Between the crank and the lower arm of a scroll saw goes a short connecting rod. At each end it holds a 625 ball bearing (5 × 16 × 5 mm). The centres are 32 mm apart and both bearings lie in one plane. Each inner ring is clamped by an M5 screw against an 8.4 mm boss. Both bosses are on the same side and stand only 2 mm proud of the crank and the arm behind them; the other side is open apart from the 8.5 mm screw heads. One end circles at 7 mm radius, 1,600 times a minute, while the other rocks. The rod carries up to 135 N, push and pull, and nothing else keeps it from drifting sideways off its bearings. Sawdust is present, and we build 20,000 saws a year with one in each.

At 135 N strength is no issue: the 12 × 4 mm web between the eyes sees about 3 MPa. Low weight and good bearing seats matter more, so the link is die-cast in A380 and only the seats are machined.

Each seat is bored to 15.985 mm, a light press on the 16 mm outer ring, and ends at a 1.2 mm lip. The two lips face opposite ways. One stops the link drifting towards the crank and the other stops it drifting away, so no circlips are needed. The price is that each seat is bored from its own side.

The eyes are 23 mm across, which leaves over 3 mm of metal round the bearings. They are 7.4 mm thick, 1.2 mm more than the bearing on each side. That keeps 0.8 mm clear of the faces behind the 2 mm bosses. The lip's 13.4 mm opening clears boss and screw head. The casting parts at mid-thickness, with 3° of draft both ways.

CAD program (CadQuery, mm):

```python
"""Link."""

import cadquery as cq

LOWER_Z = 92
CRANK_Z = 60
LINK_L = LOWER_Z - CRANK_Z
LINK_T = 7.4
BEARING_FIT = 0.015
SEAT_D = 16 - BEARING_FIT
SEAT_FLOOR = 2.5


def link_blank():
    web = cq.Workplane("XY").center(LINK_L / 2, 0).rect(LINK_L, 12).extrude(2, taper=3)
    bosses = (
        cq.Workplane("XY")
        .pushPoints([(0, 0), (LINK_L, 0)])
        .circle(23 / 2)
        .extrude(LINK_T / 2, taper=3)
    )
    return web.union(bosses).mirror("XY", union=True)


def seat():
    """A bored bearing seat along z, open at the bottom."""
    bore = (
        cq.Workplane("XY", origin=(0, 0, -LINK_T / 2))
        .circle(SEAT_D / 2)
        .extrude(LINK_T / 2 + SEAT_FLOOR)
    )
    opening = (
        cq.Workplane("XY", origin=(0, 0, SEAT_FLOOR))
        .circle(13.4 / 2)
        .extrude(LINK_T / 2 - SEAT_FLOOR, taper=3)
    )
    return bore.union(opening)


def make_link():
    # 625, from opposite sides: the link can't walk either way
    lower = seat()
    upper = lower.rotate((LINK_L / 2, 0, 0), (LINK_L / 2, 1, 0), 180)
    return link_blank().cut(lower).cut(upper)


result = make_link()
```
